One long side of a robot's cabinet has to be closed against plaster dust, with a cover that one person can take off for service. The cabinet's two corner posts have outer end faces 853 apart. Each has M5 threads in that face at 320, 640 and 960 above the floor, 13 behind the plane of the posts' sides. The opening runs from 200 to 1,090 above the floor. A roof lip hangs outside the top edge, so the cover must drop 30 before it comes away. At the rear corner a floor plate, its top at 210, sticks out past the post. The welded frame may be 2 mm out either way, and the cover must be earthed. Twenty a year.

A flat sheet would need screws through its face and would drum. This one is laser-cut from 1.5 mm DC01 and bent once at each end. The two 20 mm lips wrap the posts and stiffen the sheet, and the screws go in from the cabinet's ends.

The lips stand 857 apart inside, 2 clear of each post, so that a frame welded too long still fits and shims fill what is left. Their slots are 10 × 6 and lie level, which gives an M5 screw 2.5 each way across the frame.

The front lip runs the full height. The rear one starts at 245: that is 35 above the projecting floor plate, enough for the 30 drop with 5 to spare.

A 5 mm hole low in the sheet takes a pressed earth stud, and the powder coat is masked there. Cut edges are brushed by hand before coating, as people lift the panel by them.

The model, in build123d:

```python
"""Side panel, drawn lying flat: x runs forward from the middle of its length, y is the height above the floor, and z points out of the cabinet from the sheet's inner face."""

import math
from typing import NamedTuple
from build123d import *

CABINET_X = (-300, 560)
SKIN = 1.5
CHASSIS_Z = 200
CHASSIS = 10
BOX = 50
DECK = CHASSIS_Z + CHASSIS
PANEL_ROWS, PANEL_COLUMN, PANEL_TOP = (320, 640, 960), 12, 1090
EARTH_Z = 280


def top(z, x=0, y=0):
    return Plane((x, y, z), (1, 0, 0), (0, 0, 1))


def near(y, x=0, z=0):
    return Plane((x, y, z), (1, 0, 0), (0, -1, 0))


def polar(r, degrees):
    return r * math.cos(math.radians(degrees)), r * math.sin(math.radians(degrees))


def grid(width, height, x=0, y=0):
    return [(x + u * width / 2, y + v * height / 2) for u, v in ((1, 1), (-1, 1), (-1, -1), (1, -1))]


def outline(corners):
    """A polygon of (u, v) corners; (u, v, radius) is a rounded one."""
    with BuildSketch(mode=Mode.PRIVATE) as sketch:
        turn = sum(a[0] * b[1] - b[0] * a[1] for a, b in zip(corners, [*corners[1:], corners[0]]))
        Polygon(*[c[:2] for c in corners][::1 if turn > 0 else -1], align=None)
        for u, v, *radius in corners:
            if radius and radius[0]:
                fillet(sketch.vertices().sort_by_distance((u, v, 0))[0], radius[0])
    return sketch.face()


def rounded_box(width, height, radius, x=0, y=0):
    return outline([(*p, radius) for p in grid(width, height, x, y)])


def disc(d, x=0, y=0):
    return Face(Wire.make_circle(d / 2, top(0, x, y)))


def teardrop(r0, r1, length):
    """Two circles, at 0 and at length along u, and their tangents."""
    lean = math.degrees(math.acos((r0 - r1) / length))
    (a, b), (c, d) = polar(r0, lean), polar(r1, lean)
    return Face(Wire([Edge.make_three_point_arc((a, b), (-r0, 0), (a, -b)), Edge.make_line((a, -b), (length + c, -d)),
                      Edge.make_three_point_arc((length + c, -d), (length + r1, 0), (length + c, d)), Edge.make_line((length + c, d), (a, b))]))


def pierced(shape, *openings):
    return Face(shape.outer_wire(), [*shape.inner_wires(), *(o.outer_wire() for o in openings)])


def slot(length, width, x=0, y=0):
    return Pos(x - (length - width) / 2, y) * teardrop(width / 2, width / 2, length - width)


def upright_slot(length, width, x=0, y=0):
    return Pos(x, y) * Rot(0, 0, 90) * slot(length, width)


def prism(plane, shape, start, end, mode=Mode.ADD):
    """Extrudes a sketch along the plane's normal."""
    return extrude(plane.offset(start) * shape, abs(end - start), dir=plane.z_dir * math.copysign(1, end - start), mode=mode)


class Flap(NamedTuple):
    """A flange, bent up by angle along the edge from start to end, which has the sheet on its right. Its shape has x along that edge and y outward."""
    start: tuple
    end: tuple
    angle: float
    shape: Face
    flaps: tuple = ()

    def root(self):
        return Pos(*self.start) * Rot(0, 0, math.degrees(math.atan2(self.end[1] - self.start[1], self.end[0] - self.start[0])))


class Sheet(NamedTuple):
    plane: Plane
    shape: Face
    thickness: float
    flaps: tuple = ()
    radius: float = 0


def fold(sheet):
    """Adds a flat or bent sheet to the part in hand."""
    def leaf(place, shape, flaps):
        prism(Plane(place), shape, 0, sheet.thickness)
        for flap in flaps:
            root, centre = place * flap.root(), sheet.thickness + sheet.radius if flap.angle > 0 else -sheet.radius
            length, hinge = math.dist(flap.start, flap.end), root * Pos(0, 0, centre)
            edge = root * (near(0) * rounded_box(length, sheet.thickness, 0, length / 2, sheet.thickness / 2))
            revolve(edge, Axis(hinge.position, Plane(hinge).x_dir * math.copysign(1, flap.angle)), abs(flap.angle))
            leaf(hinge * Rot(flap.angle, 0, 0) * Pos(0, 0, -centre), flap.shape, flap.flaps)
    leaf(sheet.plane.location, sheet.shape, sheet.flaps)


def lip(start, end, angle, depth, *openings):
    """A plain flange; its openings have x along the bend and y outward."""
    length = math.dist(start, end)
    return Flap(start, end, angle, pierced(outline([(0, 0), (length, 0), (length, depth, 2), (0, depth, 2)]), *openings))


def turned(plane, profile, mode=Mode.ADD):
    """Revolves a profile of (radius, height) corners about the plane's normal."""
    return revolve(Plane(plane.origin, plane.x_dir, -plane.y_dir) * outline(profile), Axis(plane.origin, plane.z_dir), mode=mode)


class Seat(NamedTuple):
    """A machined round recess; lead: the chamfer at its mouth, which lies so far below the face."""
    face: Plane
    d: float
    depth: float
    lead: float = 0
    mouth: float = 0


def machine(*features):
    """Cuts holes and seats from the part in hand."""
    for f in features:
        r = f.d / 2
        if isinstance(f, Seat):
            mouth = [(r + f.lead, 0), *([(r + f.lead, -f.mouth)] if f.mouth else []), (r, -f.mouth - f.lead)] if f.lead else [(r, 0)]
            turned(f.face, [(0, 0), *mouth, (r, -f.depth), (0, -f.depth)], Mode.SUBTRACT)
            continue
        drill, deep = f.drilled()
        mouth = [(f.sink[0] / 2, 0), (f.sink[0] / 2, -f.sink[1]), (r, -f.sink[1])] if f.sink else [(f.bevel / 2, 0), (r, r - f.bevel / 2)] if f.bevel else [(r, 0)]
        pilot = [(drill / 2, -f.depth), (drill / 2, -deep)] if deep > f.depth else []
        cutter = turned(f.face, [(0, 0), *mouth, (r, -f.depth), *pilot, (0, -deep - (0 if f.through else 0.182 * drill))], Mode.PRIVATE)
        add([Pos(f.face.x_dir * u + f.face.y_dir * v) * cutter for u, v in f.spots], mode=Mode.SUBTRACT)


def sheet_piece(sheet, *features):
    with BuildPart() as piece:
        fold(sheet)
        machine(*features)
    return piece.part


STUD_SPOTS = dict(tray=(60, EARTH_Z), side=(150, EARTH_Z), front=(-170, EARTH_Z), rear=(-200, EARTH_Z))
SIDE_HALF, SIDE_REACH = (CABINET_X[1] - CABINET_X[0]) / 2 - 2 * SKIN, BOX / 2 - PANEL_COLUMN - SKIN
PANEL_SLOT, PANEL_LIP, PANEL_DROP = (10, 6), 20, 30   # the slots lie level and take up 2.5 of the frame's width each way; a panel drops so far to leave the roof's lip
OVER_EAR = DECK + PANEL_DROP + 5      # where the rear lip begins, above the floor plate that sticks out there


def side_sheet(right, left):
    """A side panel whose lips reach down to these heights."""
    return Sheet(top(0), pierced(outline([(-SIDE_HALF, CHASSIS_Z), (SIDE_HALF, CHASSIS_Z), (SIDE_HALF, PANEL_TOP), (-SIDE_HALF, PANEL_TOP)]), disc(5, *STUD_SPOTS["side"])), SKIN,
                 (lip((SIDE_HALF, PANEL_TOP), (SIDE_HALF, right), -90, PANEL_LIP, *(upright_slot(*PANEL_SLOT, PANEL_TOP - z, SIDE_REACH) for z in PANEL_ROWS)),
                  lip((-SIDE_HALF, left), (-SIDE_HALF, PANEL_TOP), -90, PANEL_LIP, *(upright_slot(*PANEL_SLOT, z - left, SIDE_REACH) for z in PANEL_ROWS))), SKIN)


SIDE_SHEET = side_sheet(CHASSIS_Z, OVER_EAR)

result = sheet_piece(SIDE_SHEET)
```
